Design the upright that carries the lift guide of a wafer robot. Origin: middle of its foot, on the guide's mounting face; x towards the guide, z up, in mm.

- It stands on a base plate at z 0, with M6 screws from below at x −10, y −55, 0 and 55. A top plate sits at z 483, with M6 from above at x −10, y ±55.
- The guide rail is 20 wide and 480 long, centred on y 0. Its M5 screws are at z 61, 181, 301 and 421. It must be straight.
- Cable bundles are tied at y 45, z 146 and 261, and at y 118, z 261.

The robot rides along x. If it runs into its end stop with the lift raised, the guide bends the foot with about 150 N m about y. Cleanroom, 20 a year.

I mill it from 6061-T6 plate and anodise it: 20 thick, 140 wide, 483 high. The end-stop case bends it the thin way. The section modulus is 140 × 20² / 6 = 9300 mm³, so the stress is 16 MPa.

The foot screws are the harder point. They lie 10 mm from the edge about which the plate tips, so each of the three sees about 150 / (3 × 0.010) = 5 kN. They therefore get 15 mm of engaged thread in the aluminium.

A ledge 3 high and 8 wide is milled along the guide's side. The rail is pushed against it and takes its straightness, so no one has to align it with a dial gauge. The rail's threads go right through the plate.

At z 261 a small wing reaches out to y 132 for the outer cable tie. All ties pass through pairs of 5.5 mm holes.

The model, in OpenSCAD:

```openscad
// Robot spine. Origin on the floor, on the robot's axis:
// the brief's datum, the middle of the foot on the guide's face, lies at x -110, y 0, z 239.

$fn = 96;
eps = 0.01;

M6_PITCH = 1;
GUIDE_20_WIDTH = 20;
GUIDE_20_SCREW = 5;
TIE_HOLE = 5.5;  // for a cable tie in plate: two holes
TIE_PITCH = 12;

LEDGE_W = 8;  // the machined edge that the rail is pushed against
LEDGE_H = 3;
PLINTH_ZS = [227.5, 239];
CROWN_ZS = [722, 737];
SPINE_XS = [-130, -110];
SPINE_T = SPINE_XS[1] - SPINE_XS[0];
SPINE_W = 140;
SPINE_SCREW = 6;
SPINE_SCREW_LENGTH = 20;
SPINE_FOOT_GRIP = 5;
SPINE_HEAD_GRIP = 8;
SPINE_SCREW_PITCH = 55;
LIFT_RAIL_Z = 480;
LIFT_RAIL_PITCH = 120;
SPINE_TIES = [[45, 385], [45, 500], [118, 500]];  // y, z

WING_H = 30;
WING_END = 14;  // past the last tie
WING_ROOT_R = 12;
WING_TIP_R = 5;

function arc(centre, r, from, to, steps = 24) =
    [for (k = [0:steps])
        let (a = from + (to - from) * k / steps)
        centre + r * [cos(a), sin(a)]];

// y and z of the plate's outline
module spine_outline() {
    side = SPINE_W / 2;
    tip = SPINE_TIES[2][0] + WING_END;
    low = SPINE_TIES[2][1] - WING_H / 2;
    high = SPINE_TIES[2][1] + WING_H / 2;

    polygon(concat(
        [[-side, PLINTH_ZS[1]], [side, PLINTH_ZS[1]]],
        // the lift's cables hang from it
        arc([side + WING_ROOT_R, low - WING_ROOT_R], WING_ROOT_R, 180, 90),
        arc([tip - WING_TIP_R, low + WING_TIP_R], WING_TIP_R, -90, 0),
        arc([tip - WING_TIP_R, high - WING_TIP_R], WING_TIP_R, 0, 90),
        arc([side + WING_ROOT_R, high + WING_ROOT_R], WING_ROOT_R, 270, 180),
        [[side, CROWN_ZS[0]], [-side, CROWN_ZS[0]]]
    ));
}

// A hole through the plate's thickness
module through_hole(d, y, z) {
    translate([SPINE_XS[0] - eps, y, z])
        rotate([0, 90, 0])
            cylinder(d = d, h = SPINE_T + 2 * eps);
}

module tie_holes(tie) {
    for (u = [-1, 1])
        through_hole(TIE_HOLE, tie[0] + u * TIE_PITCH / 2, tie[1]);
}

// Blind holes are tapped 1.5 pitches past the tip and drilled 2 further.
module tapped_hole(d, pitch, reach) {
    depth = reach + 1.5 * pitch;
    translate([0, 0, -eps]) {
        cylinder(d = d, h = depth + eps);
        cylinder(d = d - pitch, h = depth + 2 * pitch + eps);
    }
}

module spine() {
    middle = (SPINE_XS[0] + SPINE_XS[1]) / 2;

    difference() {
        union() {
            translate([SPINE_XS[0], 0, 0])
                rotate([90, 0, 90])
                    linear_extrude(SPINE_T)
                        spine_outline();
            translate([SPINE_XS[1] - eps, GUIDE_20_WIDTH / 2, PLINTH_ZS[1]])
                cube([LEDGE_H + eps, LEDGE_W, CROWN_ZS[0] - PLINTH_ZS[1]]);
        }

        for (tie = SPINE_TIES)
            tie_holes(tie);

        // lift rail screws
        for (k = [0:3])
            through_hole(GUIDE_20_SCREW, 0, LIFT_RAIL_Z + (k - 1.5) * LIFT_RAIL_PITCH);

        // foot screws
        for (k = [-1:1])
            translate([middle, k * SPINE_SCREW_PITCH, PLINTH_ZS[1]])
                tapped_hole(SPINE_SCREW, M6_PITCH, SPINE_SCREW_LENGTH - SPINE_FOOT_GRIP);

        // head screws
        for (k = [-1, 1])
            translate([middle, k * SPINE_SCREW_PITCH, CROWN_ZS[0]])
                mirror([0, 0, 1])
                    tapped_hole(SPINE_SCREW, M6_PITCH, SPINE_SCREW_LENGTH - SPINE_HEAD_GRIP);
    }
}

spine();
```
